On top of a toy's body sits a holder for its cell, switch and terminals. Coordinates are x right, y back, z up, from the floor under the middle.

- Body: a gear case ends at z 67, within x ±24.7 and y ±12.5. The motor's housing stands out of it up to z 71.1, within x ±10.5, from y -3.7 to y 27.5. The rear wall's top is at z 71.4 and runs out to x ±30; beyond x ±23.3 it is 4 thick, from y 8.5 to 12.5, and carries the switch, whose room is open below. Screws of 2.3 enter its back face at x ±19, z 65. In front, a sprung loop 1.3 thick, with its face at y -10.9, has a window 6 wide that ends at z 76.15.
- One AAA cell, up to 10.5 x 44.5, lies along x at y 8.8, z 77.8. A reversed cell must make no contact.
- A cover closes the trough from its left end to x 28.7. It meets the front wall at z 82.2 and the back wall at z 77.8, and left of x -28.5 it reaches down to z 77.8 all round. A tongue 3.6 wide and 1.2 thick goes in under the block at the right end, and a 2.3 screw at x -30.8, y 5 holds the left.
- Two contact plates, 10.4 wide and 0.4 thick, face each other 48.8 apart. They are alike, each with a dimple 0.5 high on its left face: the positive one's meets the cell, the negative one's points away from it. A spring, 4 long when fitted, stands between the negative plate and the cell. From each plate a solder tail 3.4 wide goes down through the floor, 2 in front of the cell's axis.
- Three tubular rivets, 4 across and 10 long, clamp 0.3 mm solder tags and serve as terminals for loose leads of 0.9.
- A slide switch, 10.6 x 4.4 x 4.5, is worked from the right end.
- A panel mount plugs in at y 17.4 with a tongue 9.2 x 3.2 x 6 and two outer hooks.
- 50,000 a year.

Everything here is a seat for something else, so one ABS moulding replaces a stack of brackets.

Behind is a trough, 67 mm long and 11 wide inside. Ribs stand 1 mm in front of the contact plates. A positive pip passes between them, while the flat end of a reversed cell stops 0.5 short of the dimple. The switch sits in the trough's right end, with a slot for its lever.

In front is a terminal box with a 1.4 mm deck and three posts 14 mm apart. Post, deck and tag make 9.1 mm, which leaves 0.9 of each rivet to roll over. A 2.3 mm hole behind each post lets two leads up.

The front edge is held by a nose that snaps into the loop's window, and the back by two lugs with screws, so no screw shows in front. The mount's tongue has a close socket 6 mm deep, with a ledge on each side under which its hooks catch.

The model, in CadQuery:

```python
"""Battery holder."""

from math import cos, radians, sin, tan
import cadquery as cq

DRAFT = 1.0
DEEP_DRAFT = 0.6  # on tall walls
SHUT_OFF = 3  # lean of the edges along which a mould's halves shut on each other
PRESS = 0.04  # interference of seats that are also keyed, knurled, clamped or captive
SLIP = 0.1  # where a barb, screw or rolled end holds
PLAY = 0.2  # free clearance
EDGE = 0.4  # radius of edges that hands meet
LEAD_IN = 0.3
SCREW_HOLE = 2.6
PILOT = 1.85
BOSS_D = 5.0
HALF_DEPTH = 12.5
WALL = 1.6
SHOULDER = (25, 71.4)
CASE_TOP = 67
CASE_HALF = 24.7
HOLDER_SCREW = (19, 65)
NOSE = (5.6, 0.8, 76)  # width, catch and top of the holder's nose; the loop bends back over it with 11 N and 1.9% of strain
BOX_BACK = 2
DECK = 81
BOX_WALL = 1.4
BOX_COVE = BOX_WALL / 2  # inside the terminal box and the trough
POST_PITCH = 14
POST_Y = -5.5
POST_D = 6.9
POST_TOP = 88.4
POST_LEAD = (5.4, 75)  # distance and bearing of the hole behind each post, through which its loose leads come up
LEAD_WAY = 2.3  # takes two leads
DECK_SLOT = (6.4, 2)  # along the front wall; it forms the nose, and lets a blade free the loop
PIPS = [(20.4, -9), (12.7, 0.4)]
PIP_D = 1.8
PIP_H = 1.5
TROUGH_HALF = 33.5
TROUGH_FLOOR = 1.2
TROUGH_WALL = 1.3
CELL_L = 44.3
CELL_AT = (8.8, 77.8)
PLUS_PLATE = 22.2
CELL_SHOULDER = 1  # the grooves' ribs stand this far before the plates
LID_R = 6.8  # the back of the cover follows the cell
LID_SEAM = 82.2
LID_END = 29
LID_SCREW = (-30.8, 5)
BLOCK_RISE = 0.6
LUG_W = 6.4
SOCKET_Y = 17.4
SOCKET_TOP = 79
TONGUE = (9.2, 3.2, 6)  # of the panel mount
SOCKET_HALF = 6.2  # the mount's hooks pass outside it and catch under a ledge
SOCKET_WALL = 2.4
SOCKET_LEDGE = 0.6
CONTACT_T = 0.4
CONTACT_W = 10.4
CONTACT_GRIP = 2.8  # the groove presses on the foot of the plate
DIMPLE = (3, 0.5)  # meets the shortest pip of IEC 60086, 0.8, with 0.25 to spare; a reversed cell stops on the ribs
TAIL_W = 3.4
TAIL_OFFSET = 2
SPRING_FITTED = 4
CELL_MINUS = PLUS_PLATE - DIMPLE[1] - CELL_L
MINUS_PLATE = CELL_MINUS - SPRING_FITTED - CONTACT_T
LID_STEP = MINUS_PLATE - TROUGH_WALL  # beyond it the cover reaches down to the cell's axis
CELL_FLOOR = SHOULDER[1] + TROUGH_FLOOR
SWITCH = (10.6, 4.4, 4.5)
SWITCH_X = 27.5
SWITCH_Z = SHOULDER[1] + SWITCH[0] / 2
SWITCH_STEP = 2
SWITCH_LEVER = (2, 1.5, 3)
LEVER_MARGIN = 0.5
LEVER_SLOT = 3.2  # at the floor; it narrows upward
EYELET_D = 4  # DIN 7340, 4 x 0.3 x 10


def polar(start, length, angle):
    return start[0] + length * cos(radians(angle)), start[1] + length * sin(radians(angle))


POSTS = [(k * POST_PITCH, POST_Y) for k in (-1, 0, 1)]


def drafted(x0, x1, y0, y1, start, end, angle=DRAFT, radius=0):
    """A rectangle, extruded from z = start to z = end and narrowing on the way; with a negative angle it widens."""
    if angle < 0:
        spread = abs(end - start) * tan(radians(-angle))
        return drafted(x0 - spread, x1 + spread, y0 - spread, y1 + spread, end, start, -angle)
    outline = cq.Sketch().rect(x1 - x0, y1 - y0)
    if radius:
        outline = outline.vertices().fillet(radius)
    return (
        cq.Workplane("XY", origin=((x0 + x1) / 2, (y0 + y1) / 2, start))
        .placeSketch(outline)
        .extrude(end - start, taper=angle)
    )


def pocket(x0, x1, y0, y1, mouth, floor):
    """The room of a pocket from z = mouth to z = floor, with a cove all round its floor."""
    room = drafted(x0, x1, y0, y1, mouth, floor, DEEP_DRAFT, BOX_COVE + PLAY)
    return room.faces("<Z" if floor < mouth else ">Z").edges().fillet(BOX_COVE)


def tapered(points, diameter, start, end, draft=DRAFT):
    """Round bosses or cored holes from z = start to z = end, narrowing on the way."""
    return (
        cq.Workplane("XY", origin=(0, 0, start))
        .pushPoints(points)
        .circle(diameter / 2)
        .extrude(end - start, taper=draft)
    )


def slab(profile, x0=-100, x1=100):
    """A side profile of (y, z) points, run across from x0 to x1."""
    return cq.Workplane("YZ", origin=(x0, 0, 0)).polyline(profile).close().extrude(x1 - x0)


def hood(inset, x0, x1, rise=0.0):
    """The trough's section, square in front and round behind, run from x0 to x1."""
    radius, centre = LID_R - inset, (CELL_AT[0], CELL_AT[1] + rise)
    return (
        cq.Workplane("YZ", origin=(x0, 0, 0))
        .moveTo(-20, 60)
        .lineTo(centre[0] + radius, 60)
        .lineTo(centre[0] + radius, centre[1])
        .threePointArc(polar(centre, radius, 45), (centre[0], centre[1] + radius))
        .lineTo(-20, centre[1] + radius)
        .close()
        .extrude(x1 - x0)
    )


def deck_slot():
    """The way of the blade that forms the nose's catch; it shuts off on its three free sides."""
    width, wall = DECK_SLOT[0], BOX_WALL - HALF_DEPTH
    front = wall + DECK_SLOT[1]
    blade = drafted(-width / 2, width / 2, wall - 2, front, DECK, NOSE[2], SHUT_OFF)
    return blade.intersect(drafted(-width, width, wall, front + 2, DECK, NOSE[2], DEEP_DRAFT))


def lever_slot():
    """In the trough's right end, open below"""
    top = SWITCH_Z + SWITCH_STEP + SWITCH_LEVER[0] / 2 + LEVER_MARGIN
    return drafted(SWITCH_X + 1, TROUGH_HALF + 0.6, CELL_AT[0] - LEVER_SLOT / 2, CELL_AT[0] + LEVER_SLOT / 2, SHOULDER[1], top, SHUT_OFF)


def behind_box(back):
    """The room behind the terminal box's side walls, and behind y = back above the trough's floor"""
    foot = BOX_BACK - (SHOULDER[1] - CASE_TOP) * tan(radians(SHUT_OFF))
    return slab([(foot, CASE_TOP), (50, CASE_TOP), (50, 100), (back, 100), (back, SHOULDER[1]), (BOX_BACK, SHOULDER[1])])


def lid_reach(end):
    """All that lies left of x = end at the height of the cell's axis; its faces lean outward from there up."""
    return drafted(-60, end, -30, 50, CELL_AT[1], 100, -SHUT_OFF)


def lid_room():
    """What the cover takes from the trough."""
    above_seam = slab([(-50, LID_SEAM), (50, LID_SEAM), (50, 100), (-50, 100)])
    kept = hood(TROUGH_WALL + 0.1, -40, 40).cut(above_seam)
    return lid_reach(LID_END - SLIP).cut(kept).union(lid_reach(LID_STEP - SLIP))


floor, top = SHOULDER[1], CELL_AT[1] + LID_R + BLOCK_RISE
near, far = BOX_BACK + TROUGH_WALL, CELL_AT[0] + LID_R - TROUGH_WALL

# switch room, cored from below
wire_way = PLUS_PLATE + CONTACT_T + TROUGH_WALL
switch_room = (
    drafted(wire_way, SWITCH_X - 1.2, near, far, floor, top, DEEP_DRAFT, 0.4)
    .union(drafted(wire_way + 1, SWITCH_X + 1, CELL_AT[0] - 1.1, CELL_AT[0] + 1.1, floor, top, DEEP_DRAFT))
    .union(drafted(SWITCH_X - 0.12, SWITCH_X + SWITCH[2] + 0.12, CELL_AT[0] - SWITCH[1] / 2 - 0.12, CELL_AT[0] + SWITCH[1] / 2 + 0.12, floor, top, DEEP_DRAFT))
    .union(drafted(SWITCH_X, TROUGH_HALF - BOX_WALL, near, near + 2, floor, top, DEEP_DRAFT, 0.4))
    .union(drafted(SWITCH_X, TROUGH_HALF - BOX_WALL, far - 2, far, floor, top, DEEP_DRAFT, 0.4))
    .intersect(hood(TROUGH_WALL, 0, 40, BLOCK_RISE))
    .cut(drafted(LID_END + 2.2, TROUGH_HALF, near, far, top, floor + SWITCH[0] + SLIP))  # ledge that keeps the switch down
)

lug = (
    drafted(-LUG_W / 2, LUG_W / 2, HALF_DEPTH, HALF_DEPTH + WALL + 0.1, floor, HOLDER_SCREW[1] - LUG_W / 2, DEEP_DRAFT)
    .faces("<Z")
    .edges("|Y")
    .chamfer(1.6)
    .cut(cq.Workplane("XZ", origin=(0, HALF_DEPTH, HOLDER_SCREW[1])).circle(SCREW_HOLE / 2).extrude(3, both=True))
)

box = (
    drafted(-CASE_HALF, CASE_HALF, -HALF_DEPTH, near + 3, CASE_TOP, DECK, DEEP_DRAFT, 1.2)
    .faces(">Z")
    .edges()
    .fillet(EDGE)
    .cut(behind_box(near - 0.5))
)

holder = (
    drafted(-TROUGH_HALF, TROUGH_HALF, BOX_BACK, CELL_AT[0] + LID_R, floor, top + 1, DEEP_DRAFT, 1.2)
    .intersect(hood(0, -40, 40, BLOCK_RISE))
    .cut(lid_room())
    .union(box)
    .union(lug.translate((-HOLDER_SCREW[0], 0, 0)))
    .union(lug.translate((HOLDER_SCREW[0], 0, 0)))
    .cut(pocket(BOX_WALL - CASE_HALF, CASE_HALF - BOX_WALL, BOX_WALL - HALF_DEPTH, BOX_BACK + 0.25, CASE_TOP, DECK - BOX_WALL))
)

# terminal posts
holder = (
    holder.union(tapered(POSTS, POST_D, DECK, POST_TOP, DEEP_DRAFT))
    .cut(tapered(POSTS, EYELET_D + SLIP + PLAY, DECK - BOX_WALL, POST_TOP - 2, DEEP_DRAFT))
    .cut(cq.Workplane("XY", origin=(0, 0, POST_TOP)).pushPoints(POSTS).circle((EYELET_D + SLIP) / 2).extrude(-2))
    .cut(tapered(POSTS, EYELET_D + SLIP + 2 * LEAD_IN, POST_TOP, POST_TOP - LEAD_IN, 45))
    .cut(tapered([polar(post, *POST_LEAD) for post in POSTS], LEAD_WAY, DECK, DECK - BOX_WALL))
    .union(tapered(PIPS, PIP_D, DECK, DECK + PIP_H))
)

inner, tip = BOX_WALL - HALF_DEPTH, WALL + NOSE[1] - HALF_DEPTH
nose = slab([(inner - PLAY, NOSE[2]), (tip, NOSE[2]), (tip, NOSE[2] - 0.8), (inner - PLAY, NOSE[2] - 3.4)], -NOSE[0] / 2, NOSE[0] / 2)
holder = holder.union(nose).cut(deck_slot())

# room for the cell, a groove for each contact and a way for the minus plate's dimple
dimple = DIMPLE[0] / 2 + DIMPLE[1] + PLAY
holder = (
    holder.cut(pocket(MINUS_PLATE + CONTACT_T + CELL_SHOULDER, PLUS_PLATE - CELL_SHOULDER, near, far, LID_SEAM, CELL_FLOOR))
    .cut(drafted(MINUS_PLATE + 0.1, PLUS_PLATE + CONTACT_T - 0.1, near + 1.2, far - 1.2, LID_SEAM, CELL_FLOOR, DEEP_DRAFT))
    .cut(drafted(LID_STEP - 0.4, MINUS_PLATE + 0.3, CELL_AT[0] - dimple, CELL_AT[0] + dimple, LID_SEAM, CELL_AT[1] - dimple, DEEP_DRAFT))
)
for x in (MINUS_PLATE + CONTACT_T / 2, PLUS_PLATE + CONTACT_T / 2):
    foot = cq.Workplane("XY", origin=(x, CELL_AT[0], CELL_FLOOR)).box(
        CONTACT_T, CONTACT_W - PRESS, CONTACT_GRIP, centered=(True, True, False)
    )
    groove = drafted(x - CONTACT_T / 2 - 0.1, x + CONTACT_T / 2 + 0.1, near, far, LID_SEAM, CELL_FLOOR + CONTACT_GRIP, DEEP_DRAFT)
    tail = cq.Workplane("XY", origin=(x - 0.3 * x / abs(x), CELL_AT[0] - TAIL_OFFSET, floor)).box(
        CONTACT_T + 0.6, TAIL_W + 0.2, TROUGH_FLOOR, centered=(True, True, False)
    )
    holder = holder.cut(foot).cut(groove).cut(tail)

holder = (
    holder.cut(drafted(BOX_WALL - TROUGH_HALF, LID_STEP - PLAY, LID_SCREW[1] + BOSS_D / 2, far, CELL_AT[1], CELL_FLOOR, DEEP_DRAFT, 0.5))
    # the hole for the cover's thread-forming screw, with a lead-in at its mouth
    .cut(tapered([LID_SCREW], PILOT + 0.1, CELL_AT[1], floor, DEEP_DRAFT))
    .cut(tapered([LID_SCREW], PILOT + 0.1 + 2 * LEAD_IN, CELL_AT[1], CELL_AT[1] - 0.4, 45))
    .cut(switch_room)
    .cut(lever_slot())
)

# socket for the panel mount
for half, end in ((SOCKET_HALF, SOCKET_TOP), (SOCKET_HALF - SOCKET_LEDGE, floor)):
    holder = holder.union(drafted(-half, half, far + 0.3, SOCKET_Y + TONGUE[1] / 2 + SOCKET_WALL, SOCKET_TOP - TONGUE[2], end, DEEP_DRAFT, 0.5))
tongue = cq.Workplane("XY", origin=(0, SOCKET_Y, SOCKET_TOP - TONGUE[2])).box(
    TONGUE[0] + SLIP / 2, TONGUE[1] + SLIP / 2, TONGUE[2], centered=(True, True, False)
)
holder = (
    holder.cut(drafted(-SOCKET_HALF, SOCKET_HALF, far, SOCKET_Y - TONGUE[1] / 2, CELL_AT[1], SOCKET_TOP, -DRAFT))  # clears the cover's back edge
    .cut(tongue)
    .cut(drafted(-TONGUE[0] / 2 - SLIP / 2, TONGUE[0] / 2 + SLIP / 2, SOCKET_Y - TONGUE[1] / 2 - SLIP, SOCKET_Y + TONGUE[1] / 2 + SLIP, floor, SOCKET_TOP - TONGUE[2]))
)

result = holder
```
